Wanted: a compound gear for the middle of a very small servo train, running on a 1.0 mm steel pin and carrying 7.6 mN m at stall, 2,100 rpm in motion. Measured up from its lower face, a nylon pinion (14 teeth, module 0.15, shift 0.45) drives it 3.07:1 at 4.3 mm, and above that pinion a 6.50 mm wheel on the same axis sweeps past from 2.15 to 2.75 mm. On the opposite side, also at 4.3 mm, it drives an acetal wheel of 32 teeth, module 0.2, shift -0.5, from 1.0 to 1.95 mm, at 2.67:1. Another gear on the same pin starts at 2.95 mm and must be carried there; teeth have 25 degrees pressure angle, the housing allows 6.9 mm across, and the yearly need is 300,000.

Three jobs stack up on one pin. At the bottom is the wheel: 43 teeth, 6.68 mm across and 0.8 thick. Next comes a 12-tooth pinion of module 0.2, up to 1.95 mm. Above that the neighbour's wheel sweeps past, so the teeth stop and a plain 1.8 mm hub goes on to 2.91 mm. It clears the sweeping tips by 0.15 and carries the gear above with 0.04 of end play.

The pinion sees 7.6 / 1.17 = 6.5 N on a 0.95 mm face, so I use acetal, which damp doesn't soften. It is injection moulded.

The hub's wall is only 0.39 mm round the finished bore, thinner than our moulders fill in acetal. So the bore is cored small and reamed to 1.02 mm, which also holds the play to 0.02. Three gates are sunk 0.25 mm into the wheel's lower face, clear of the thrust face.

The model, in CadQuery:

```python
"""Gear 2. Its plain hub clears the wheel of gear 1 and carries gear 4."""

from math import acos, cos, pi, radians, sin, tan
import cadquery as cq

END_PLAY = 0.04
BORE_LEAD_IN = 0.1
MOTOR_Z = 12.0
PRESSURE_ANGLE = 25
ROOT_BLEND, BACKLASH = 0.3, 0.06  # in modules; each tooth is thinned by the last
# count, module, shift, addendum, dedendum
WHEEL_2 = (43, 0.15, -0.35, 1.1, 1.2)
PINION_2 = (12, 0.2, 0, 1.0, 1.15)
FACE_1 = 0.6
FACE_2 = 0.8
FACE_3 = 0.95
WHEEL_GAP = 0.2  # end play brings two wheels 3 x END_PLAY closer at most, and their bores let the rims tilt by 0.07
BORE_PLAY = 0.02
GEAR_2_Z = MOTOR_Z + WHEEL_GAP
GEAR_3_Z = GEAR_2_Z + FACE_2 + WHEEL_GAP
WHEEL_1_Z = GEAR_3_Z + FACE_3 + WHEEL_GAP
GEAR_4_Z = WHEEL_1_Z + FACE_1 + WHEEL_GAP
HUB_D = 1.8  # of gear 2, clear of the tips of wheel 1
GATE_ANGLES, GATE_R, GATE_WELL_D, GATE_WELL_DEPTH = (0, 120, 240), 1.8, 0.9, 0.25
PIN_A_D = 1.0


def level(z):
    return cq.Workplane("XY", origin=(0, 0, z))


def polar(r, angle):
    return r * cos(angle), r * sin(angle)


def tip_d(teeth):
    count, module, shift, addendum, _ = teeth
    return module * (count + 2 * (addendum + shift))


def toothed(teeth, z):
    """Involute spur outline, with a tooth on +X."""
    count, module, shift, addendum, dedendum = teeth
    alpha = radians(PRESSURE_ANGLE)
    base_r, tip_r = module * count / 2 * cos(alpha), tip_d(teeth) / 2
    root_r = tip_r - (addendum + dedendum) * module
    foot_r = max(base_r, root_r + ROOT_BLEND * module)
    mid_r = foot_r + 0.4 * (tip_r - foot_r)

    def half_tooth(r):
        roll = acos(base_r / r)
        return (pi / 2 + 2 * shift * tan(alpha) - BACKLASH) / count + tan(alpha) - alpha - tan(roll) + roll

    foot, mid, tip, pitch = half_tooth(foot_r), half_tooth(mid_r), half_tooth(tip_r), 2 * pi / count
    outline = level(z).moveTo(*polar(foot_r, -foot))
    for k in range(count):
        a = k * pitch
        outline = (
            outline.threePointArc(polar(mid_r, a - mid), polar(tip_r, a - tip))
            .threePointArc(polar(tip_r, a), polar(tip_r, a + tip))
            .threePointArc(polar(mid_r, a + mid), polar(foot_r, a + foot))
            .threePointArc(polar(root_r, a + pitch / 2), polar(foot_r, a + pitch - foot))
        )
    return outline.close()


def gate_wells(z):
    return level(z).polarArray(GATE_R, 0, 360, len(GATE_ANGLES)).circle(GATE_WELL_D / 2)


def running_bore(shaft_d, height, play=BORE_PLAY):
    """A gear's bore, with a lead-in at its lower end."""
    r = (shaft_d + play) / 2
    return (
        cq.Workplane("XZ")
        .polyline([(0, 0), (r + BORE_LEAD_IN, 0), (r, BORE_LEAD_IN), (r, height), (0, height)])
        .close()
        .revolve(360, (0, 0, 0), (0, 1, 0))
    )


pinion_top, height = WHEEL_1_Z - WHEEL_GAP - GEAR_2_Z, GEAR_4_Z - END_PLAY - GEAR_2_Z
result = (
    toothed(WHEEL_2, 0)
    .extrude(FACE_2)
    .union(toothed(PINION_2, FACE_2).extrude(pinion_top - FACE_2))
    .union(level(pinion_top).circle(HUB_D / 2).extrude(height - pinion_top))
    .cut(gate_wells(0).extrude(GATE_WELL_DEPTH))
    .cut(running_bore(PIN_A_D, height))
)
```
